This beam joins the two floor rails of a seated rowing machine at the user's end. It carries the foot of the seat post and two foot treads.

Datum: the beam's middle, x to the right. At each end it meets a vertical steel flange, 50 mm high and 8 mm thick. The flange's inner face crosses the beam's centre line at x = ±464.2 mm, and its normal is turned 30° forward from the beam's axis. The underside is 11 mm above the floor and the top must be at 61 mm.

The post's foot, 210 × 100 mm, stands on the middle and is held by two M12 screws from above at x = ±82.5 mm. Each tread is a channel, 102 mm wide inside, that lies over the beam and takes M8 screws at x = ±157 and ±323 mm. The beam's inside can't be reached once the ends are closed.

Allow 1,500 N down at the post. 300 a year, indoors.

Height and treads point to 100 × 50 mm rectangular tube, laid flat: it fills the 50 mm between underside and top, and fits the 102 mm channels. With a 2.5 mm wall in S235, 1,500 N at mid-span gives 1,500 × 928/4 / 12,300 = 28 MPa, so nothing thicker is needed.

Both ends are sawn at 30° to lie flat on their flanges. The rest is drilled in a jig.

A 2.5 mm wall holds no M12 thread. Under each post screw the bottom wall therefore has a 20.2 mm hole for a threaded insert, which goes in from below and butts against the top wall. The top wall has only a 13 mm hole, so the screw pulls the insert against solid steel.

The tread screws get four 11 mm holes for rivet nuts, set from outside. These are countersunk to 12 mm so that the nuts' heads sit flush and the treads lie on the tube.

CAD program (CadQuery, mm):

```python
"""Long crossmember."""

import math

import cadquery as cq

SIDES = (1, -1)  # right, left


def ray(length, angle):
    a = math.radians(angle)
    return cq.Vector(length * math.cos(a), length * math.sin(a), 0)


def meet(p, angle_p, q, angle_q):
    """Where two lines of the XY plane cross."""
    across = ray(1, angle_q + 90)
    return p + ray((q - p).dot(across) / ray(1, angle_p).dot(across), angle_p)


TUBE_W = 100
TUBE_H = 50
TUBE_R = 6
WALL = 2.5
FLANGE_T = 8
BOLT_PITCH = 165
BOLT_HOLE = 13
PIVOT_X = 180
PIVOT_Y = 772
SPLAY = 12
RAIL_BEND, RAIL_HEADING, RAIL_LENGTH = -265, -60, 765  # u of the bend, heading from it, distance to the foot
INSERT_D = 20
TREAD_X = 240
TREAD_PITCH = 166
RIVET_NUT_HOLE, RIVET_NUT_HEAD = 11, 12  # the head is sunk flush, so that the tread lies on the tube


def in_plan(u, w=0):
    """A point of the right side in plan; w is outward."""
    return cq.Vector(PIVOT_X, PIVOT_Y, 0) + ray(u, 90 + SPLAY) + ray(w, SPLAY)


FOOT = in_plan(RAIL_BEND) + ray(RAIL_LENGTH, RAIL_HEADING)
LONG_CROSS_END = meet(FOOT + ray(TUBE_W / 2 + FLANGE_T, RAIL_HEADING - 90), RAIL_HEADING, cq.Vector(0, 0, 0), 0)


def pair(pitch):
    return -pitch / 2, pitch / 2


TREAD_SCREWS = [(k * TREAD_X + d, 0) for k in SIDES for d in pair(TREAD_PITCH)]
INSERTS = [(d, 0) for d in pair(BOLT_PITCH)]


def box_section(length, width, height, wall=WALL):
    outer = cq.Workplane("XY").box(length, width, height).edges("|X").fillet(TUBE_R)
    inner = (
        cq.Workplane("XY")
        .box(length, width - 2 * wall, height - 2 * wall)
        .edges("|X")
        .fillet(TUBE_R - wall)
    )
    return outer.cut(inner)


def mitred(half, heading):
    """Frame tube along x; its +x end is cut along heading, and the other end likewise mirrored."""
    slant = TUBE_W / math.tan(math.radians(heading))
    plan = (
        cq.Workplane("XY")
        .polyline([
            (-half + slant, -TUBE_W),
            (half - slant, -TUBE_W),
            (half + slant, TUBE_W),
            (-half - slant, TUBE_W),
        ])
        .close()
        .extrude(TUBE_H, both=True)
    )
    return box_section(2 * (half + TUBE_W), TUBE_W, TUBE_H).intersect(plan)


tube = mitred(LONG_CROSS_END.x, RAIL_HEADING)

# An insert goes in from below and butts against the top wall.
tube = (
    tube.faces("<Z").workplane(origin=(0, 0, 0))
    .pushPoints(INSERTS)
    .hole(INSERT_D + 0.2, WALL)
)
tube = (
    tube.faces(">Z").workplane(origin=(0, 0, 0))
    .pushPoints(INSERTS)
    .hole(BOLT_HOLE, WALL)
)
tube = (
    tube.faces(">Z").workplane(origin=(0, 0, 0))
    .pushPoints(TREAD_SCREWS)
    .cskHole(RIVET_NUT_HOLE, RIVET_NUT_HEAD, 90, depth=WALL)
)

result = tube
```
